Each side brush of a robot vacuum cleaner has a small gear case that is open at the top. This part closes it, carries the motor and steadies the gear pins. The left and right drives are laid out alike.

Take positions along the line from the brush's axis to the motor's, and heights from the case's rim. The rim follows a round-ended outline 27.6 mm wide about the line from 0 to 40.5 mm. Screws of 2.9 mm pass down through the case at −17 and 58 mm.

Pins of 2 mm stand at 0, 13.5 and 27 mm and end 0.9 mm above the rim. The parts turning on them end 5.5, 4 and 1 mm below it. The case holds the last two pins; nothing else holds the first. A jam pushes the middle pin sideways with 15 N.

The motor stands on top at 40.5 mm: boss 6.4 mm, two M3 holes 17 mm apart. 100,000 a year.

A flat 2 mm plate with bosses underneath does all three jobs and leaves a two-plate mould. PA6 is tough enough for the pressed pin and the motor's screws.

Three bosses, 4.3 mm across at their tips, reach down to 0.15 mm above the turning parts, so they also limit end play. The pins that the case already holds slip into 2.05 mm holes. The brush's pin has no other hold, so its hole is 1.98 mm and grips it over about 6 mm. All three holes are blind and leave 1 mm of plate over them, which keeps dust out.

The motor's boss drops into a 6.5 mm hole. Its screws go in from below, before the lid is fitted, and lie across the line. That makes the lid symmetrical about the line. Two ears take the long screws, which clamp lid and case together.

The part in build123d (millimetres):

```python
"""Side gear lid. x runs from the brush's axis to the motor's; z = 0 lies 12.5 mm below the case's rim."""

from math import acos, atan2, cos, degrees, dist, radians, sin, tan
from build123d import *

ADD = Mode.ADD
CUT = Mode.SUBTRACT


def polar(r, angle, centre=(0, 0)):
    return centre[0] + r * cos(radians(angle)), centre[1] + r * sin(radians(angle))


def bearing_to(a, b):
    return degrees(atan2(b[1] - a[1], b[0] - a[0]))


DRAFT = 0.7
LEAN = tan(radians(DRAFT))
THIN_WALL = 2
BIG_CLEAR = 3.2
PIN_D = 2
PIN_SEAT = 1.98
PIN_BOSS = 4.3
SIDE_PIN = (-0.6, 13.4)
PINION_TEETH = 12
PINION_MODULE = 0.5
MOTOR_HOLES = 17
MOTOR_BOSS = 6.4


def centres(stage):
    module, pinion, wheel = stage
    return module * (pinion + wheel) / 2


SIDE_STAGE = (PINION_MODULE, PINION_TEETH, 42)
SIDE_DEPTH = 12.5
SIDE_PITCH = centres(SIDE_STAGE)
SIDE_SCREWS, SIDE_GEAR_Z, SIDE_GEAR_HEIGHT = [(-17, 0), (3 * SIDE_PITCH + 17.5, 0)], (5.5, 2.5), 6


def polygon(points, r=0):
    turning = sum(a[0] * b[1] - a[1] * b[0] for a, b in zip(points, [*points[1:], points[0]]))
    with BuildSketch() as s:
        Polygon(*(points if turning > 0 else points[::-1]), align=None)
        if r:
            fillet(s.vertices(), r)
    return s.sketch


def face_of(edges):
    return Sketch([Face(Wire(edges))])


def hull(*circles):
    """The outline of a band stretched round circles (x, y, r), which are listed anticlockwise."""
    pairs = list(zip(circles, [*circles[1:], circles[0]]))
    normals = [bearing_to(a, b) - degrees(acos((a[2] - b[2]) / dist(a[:2], b[:2]))) for a, b in pairs]
    edges = []
    for k, (a, b) in enumerate(pairs):
        start, sweep = normals[k - 1], (normals[k] - normals[k - 1]) % 360
        edges.append(Edge.make_three_point_arc(*(polar(a[2], start + sweep * f, a) for f in (0, 0.5, 1))))
        edges.append(Edge.make_line(polar(a[2], normals[k], a), polar(b[2], normals[k], b)))
    return face_of(edges)


def link(a, b, d):
    return hull((*a, d / 2), (*b, d / 2))


def straight(sketch, z0, z1, mode=ADD, on=Plane.XY):
    """Extrudes a sketch from z0 to z1."""
    return extrude(on.offset(z0) * sketch, amount=abs(z1 - z0), dir=on.z_dir * (1 if z1 > z0 else -1), mode=mode)


def turned(points, mode=ADD, places=((0, 0),)):
    """Revolves a profile of (r, z) about an upright axis at each place."""
    ring = revolve(Plane.XZ * polygon(points), Axis.Z, mode=Mode.PRIVATE)
    add([Pos(*p) * ring for p in places], mode=mode)


def cones(places, d, z0, z1, mode=ADD):
    """Drafted bosses or cored holes, d across at their tip z1."""
    turned([(0, z0), (d / 2 + abs(z1 - z0) * LEAN, z0), (d / 2, z1), (0, z1)], mode, places)


def holes(places, d, z0, z1, lead=0):
    """Plain holes, with a lead-in at z0."""
    way = 1 if z1 > z0 else -1
    mouth = [(d / 2 + lead, z0), (d / 2, z0 + way * lead)] if lead else [(d / 2, z0)]
    turned([(0, z0), *mouth, (d / 2, z1), (0, z1)], CUT, places)


def motor_screws(centre=(0, 0), angle=0, pitch=MOTOR_HOLES):
    return [polar(pitch / 2, angle + a, centre) for a in (0, 180)]


SIDE_AXES = [(k * SIDE_PITCH, 0) for k in (3, 2, 1, 0)]  # motor, first gear, second gear, output


def side_outline(out=0):
    return link(SIDE_AXES[-1], SIDE_AXES[0], 2 * (12 + out))


def side_ears():
    return Sketch([link(s, (s[0] + way * 5, 0), 6.8).face() for s, way in zip(SIDE_SCREWS, (1, -1))])


top = SIDE_DEPTH + THIN_WALL
with BuildPart() as p:
    straight(side_outline(1.8) + side_ears(), SIDE_DEPTH, top)
    for at, z in zip(SIDE_AXES[1:], (SIDE_GEAR_Z[0] + SIDE_GEAR_HEIGHT, SIDE_GEAR_Z[1] + SIDE_GEAR_HEIGHT, 7)):
        cones([at], PIN_BOSS, SIDE_DEPTH, z + 0.15)
        holes([at], PIN_D + 0.05 if at[0] else PIN_SEAT, z + 0.15, SIDE_PIN[1] + 0.1, 0.25)
    holes(SIDE_AXES[:1], MOTOR_BOSS + 0.1, SIDE_DEPTH, top)
    holes(motor_screws(SIDE_AXES[0], 90), 3.3, SIDE_DEPTH, top)
    holes(SIDE_SCREWS, BIG_CLEAR, SIDE_DEPTH, top)

result = p.part
```
